The rudders and elevators of an unmanned aircraft are one and the same moving surface, five to an aircraft, 300 a year. The datum is the hinge axis at mid-length.
- The fixed tail leaves an opening 362 mm long between two hinge lugs. Its front wall is 9.5 mm ahead of the axis. Along both skins a lip reaches back from it to 6.5 mm ahead of the axis; the lips start 6.5 mm to each side of the axis plane.
- The tail's section is 16 mm thick at the axis and ends 65 mm aft.
- A straight 3 mm rod through both lugs is the hinge; it is stainless steel tube with a 0.5 mm wall. The surface turns freely on it, 25° each way.
- At mid-length a 3 mm aluminium horn plate enters from one side. Its root lies from 8 to 30 mm aft and reaches 2 mm past the axis plane.
- The servo can put 2.5 N·m into the horn.
- Low weight behind the hinge matters. Sun and showers.

Low weight aft calls for a hollow surface, and a closed hollow shape is easiest in sintered nylon. The wall is 0.9 mm.

The section is a circle of 8 mm radius round the hinge, with tangents to a 0.8 mm edge radius. A round nose keeps the same gap at every angle: 1.5 mm to the front wall and 1.2 mm to its lips. The length of 359 mm leaves 1.5 mm at each end.

Torque enters at the middle, so I leave a solid rib 9 mm wide there. The horn's slot is 3.4 mm, with 2.8 mm of nylon on each side. Half the servo's torque goes each way: 1,250 / (2 × 580 × 0.9) = 1.2 MPa in the skin, and about four times that, 5 MPa, at the edge of a drain hole, so the wall is set by handling and printing.

The rod runs in 3.3 mm bores, in the middle rib and in a 7 mm boss at each end. Two holes in each end wall let the loose powder out. They also let the showers in: with them alone, a rudder's upper half would catch rain on the solid rib, and an elevator would keep water up to 3.5 mm deep below its holes, about 12 g in each half and most of it behind the hinge. Plugs would only keep in what creeps along the rod, so each half has a 6 mm drain hole through the skin on the horn's side, which is an elevator's underside: 4 mm aft of the axis and 7 mm from mid-length, where it cuts 0.5 mm into the rib's face and leaves no sill. A rudder's lower half drains through its end wall.

CAD program (CadQuery, mm):

```python
"""Tail flap."""

import math
import cadquery as cq

GLUE, PLAY, ROOM = 0.1, 0.15, 0.2  # a side: bond line, running play, room at a printed socket or spigot
PLATE = 3
ROD_D = 3
PANEL_WALL = 0.9
FIN_BACK = 65
FLAP_L = 359
FLAP_R = 8


def wedge(start, end, r, tail, tail_r):
    """A control surface's section: the nose circle, the circle at the trailing edge and their tangents, extruded along x."""
    turn = math.acos((r - tail_r) / tail)
    c, s = math.cos(turn), math.sin(turn)
    return (
        cq.Workplane("YZ", origin=(start, 0, 0))
        .moveTo(r * c, r * s)
        .threePointArc((-r, 0), (r * c, -r * s))
        .lineTo(tail + tail_r * c, -tail_r * s)
        .threePointArc((tail + tail_r, 0), (tail + tail_r * c, tail_r * s))
        .close()
        .extrude(end - start)
    )


def rod(d, start, end, y=0):
    """A cylinder along x."""
    return cq.Workplane("YZ", origin=(start, y, 0)).circle(d / 2).extrude(end - start)


HANDS = (1, -1)  # the surface's two ends, toward +x and -x
HORN_ROOT = (8, 30, 2)  # from y, to y, top
DRAIN_D, DRAIN_AT = 6, (7, 4)  # from mid-length, aft of the axis; it cuts 0.5 into the middle rib's face, so that no sill holds water
length = FLAP_L
r = FLAP_R
tail = FIN_BACK - 1

tail_r, share = 0.8, 0.8
room_r = r - PANEL_WALL
room_tail = tail * share
room_tail_r = r + (tail_r - r) * share - PANEL_WALL

flap = wedge(-length / 2, length / 2, r, tail, tail_r)
for hand in HANDS:
    flap = flap.cut(wedge(hand * 4.5, hand * (length / 2 - 2), room_r, room_tail, room_tail_r))
    flap = flap.union(rod(ROD_D + 4, hand * (length / 2 - 10), hand * (length / 2 - 1)))
    for share in (0.2, 0.38):
        flap = flap.cut(rod(r * (1.1 - share), hand * (length / 2 - 3), hand * length, tail * share))

# through the skin on the horn's side only
drains = (
    cq.Workplane("XY", origin=(0, 0, -2 * r))
    .pushPoints([(hand * DRAIN_AT[0], DRAIN_AT[1]) for hand in HANDS])
    .circle(DRAIN_D / 2)
    .extrude(1.5 * r)
)
horn_socket = (
    cq.Workplane("XY", origin=(0, sum(HORN_ROOT[:2]) / 2, -2 * r))
    .rect(PLATE + 2 * ROOM, HORN_ROOT[1] - HORN_ROOT[0] + 2 * ROOM)
    .extrude(HORN_ROOT[2] + GLUE + 2 * r)
)

result = flap.cut(drains).cut(rod(ROD_D + 2 * PLAY, -length, length)).cut(horn_socket)
```
